This ring carries fifteen tapered rollers on a greased axle shaft, at -30 to 120 °C; 20,000 are needed a year. From its back face at 0 to its front face at 36.957 mm it fits a seat of 53.975 mm narrowing 1:12 on diameter, against a 72 mm shoulder with a 3.5 mm fillet, and a 68 mm washer presses on the front. The roller axes slope 9.6° and meet at 252.3 mm; each roller tapers 1.6° a side, has 1.1 mm corners, and runs from 248 mm from that apex (13.85 mm diameter, spherical end of 210 mm radius) to 222.5 mm, pressing inward with shocks of up to 41.5 kN and toward its large end with 2.3 kN, and off the shaft the ring must keep rollers that can lift 1 mm from sliding off either end, inside a cage whose bore narrows from 87 mm to 75 mm at the front.

The ring is stretched by its taper and hit by shocks, so I use 16MnCr5, case hardened over a tough core. It is turned from seamless tube, then ground where it fits and runs.

- **Raceway:** 9.6° - 1.6° = 8°, aimed at the rollers' apex so that they roll without sliding.
- **Large rib:** 77 mm in diameter. Its land slopes 8.2° and meets the spherical ends 1.8 mm above the raceway. Outside 74 mm it falls away 0.3 mm to let oil in.
- **Small rib:** 65.2 mm in diameter. It overlaps the rollers by 1.5 mm, more than their 1 mm lift, and stands 0.3 mm clear of them in service.
- **Reliefs:** 2 mm long at each end of the raceway, for the grinding wheel's corner. The wall at the smaller one is still 4.9 mm.
- **Back corner:** 5.5 mm radius, which clears the shaft's fillet and leaves a flat band on the shoulder.

The model, in CadQuery:

```python
"""Inner ring."""

from math import cos, radians, sin, tan
import cadquery as cq

APEX_Z = 252.3
REACH = 248  # from the apex to a roller's large end
CUP_ANGLE = 11.2
ROLLER_TAPER = 1.6  # a side
RACE_ANGLE = CUP_ANGLE - 2 * ROLLER_TAPER
AXIS_ANGLE = RACE_ANGLE + ROLLER_TAPER
ROLLER_LENGTH = 25.5
END_RADIUS = 210  # spherical large end, 85% of its distance from the apex
BORE, BORE_TAPER = 53.975, 1 / 12  # +0.013/0 at the back face; mates with a 2 1/8 in shaft seat of taper 1:12
WIDTH = 36.957
BACK_RADIUS = 5.5
MOUTH_WIDTH, MOUTH_DEPTH = 0.7, 1.3
FACE_R = 29.75
BEVEL_ANGLE, BEVEL_RADIUS = 20, 0.6
SMALL_RIB_R = 32.6
SMALL_RIB_GAP, SMALL_RIB_EDGE = 0.3, 0.3  # to the seated rollers, and the radius of the edge that stops them
LARGE_RIB_R, BACK_CHAMFER = 38.5, 0.8
RIB_ANGLE = 8.2  # the large rib meets the rollers' ends 1.8 above the raceway
LAND_R, WEDGE_DROP = 37, 0.3  # outside its ground land the rib falls away, to draw in oil
RELIEF_LENGTH, RELIEF_DEPTH, RELIEF_RADIUS = 2, 0.9, 0.8  # grinding reliefs, depth to the sharp corner


def bore_r(z):
    return (BORE - z * BORE_TAPER) / 2


def race_r(z):
    return (APEX_Z - z) * tan(radians(RACE_ANGLE))


def large_rib_z(r):
    """Height of the large rib's land, which is tangent to the rollers' spherical ends."""
    axis, rib = radians(AXIS_ANGLE), radians(RIB_ANGLE)
    touch_r = (REACH - END_RADIUS) * sin(axis) + END_RADIUS * sin(rib)
    touch_z = APEX_Z - (REACH - END_RADIUS) * cos(axis) - END_RADIUS * cos(rib)
    return touch_z + (r - touch_r) * tan(rib)


BEVEL_Z = WIDTH - (SMALL_RIB_R - FACE_R) * tan(radians(BEVEL_ANGLE))
SMALL_RIB_Z = (APEX_Z - (REACH - ROLLER_LENGTH - SMALL_RIB_GAP) / cos(radians(AXIS_ANGLE))
               + (SMALL_RIB_R - SMALL_RIB_EDGE) * tan(radians(AXIS_ANGLE)))
ROOT_Z = APEX_Z - REACH * cos(radians(RACE_ANGLE))  # where the raceway would meet the large rib
RACE_FROM, RACE_TO = ROOT_Z + RELIEF_LENGTH, SMALL_RIB_Z - RELIEF_LENGTH
LARGE_RELIEF = (race_r(ROOT_Z) - RELIEF_DEPTH, large_rib_z(race_r(ROOT_Z) - RELIEF_DEPTH))
SMALL_RELIEF = (race_r(SMALL_RIB_Z) - RELIEF_DEPTH, SMALL_RIB_Z)
LAND_Z = large_rib_z(LAND_R)

bore_back, rib_back = (bore_r(0), 0), (LARGE_RIB_R, 0)
rib_edge, shoulder = (SMALL_RIB_R, SMALL_RIB_Z), (SMALL_RIB_R, BEVEL_Z)
section = cq.Sketch().polygon([
    bore_back, rib_back, (LARGE_RIB_R, LAND_Z - WEDGE_DROP), (LAND_R, LAND_Z),
    LARGE_RELIEF, (race_r(RACE_FROM), RACE_FROM), (race_r(RACE_TO), RACE_TO), SMALL_RELIEF,
    rib_edge, shoulder, (FACE_R, WIDTH), (bore_r(WIDTH) + MOUTH_WIDTH, WIDTH),
    (bore_r(WIDTH - MOUTH_DEPTH), WIDTH - MOUTH_DEPTH), bore_back,
])
for corner, radius in ((bore_back, BACK_RADIUS), (shoulder, BEVEL_RADIUS), (rib_edge, SMALL_RIB_EDGE),
                       (LARGE_RELIEF, RELIEF_RADIUS), (SMALL_RELIEF, RELIEF_RADIUS)):
    section.reset().vertices(cq.selectors.NearestToPointSelector((*corner, 0))).fillet(radius)
section.reset().vertices(cq.selectors.NearestToPointSelector((*rib_back, 0))).chamfer(BACK_CHAMFER)
section.reset()

result = cq.Workplane("XZ").placeSketch(section).revolve(360, (0, 0, 0), (0, 1, 0))
```
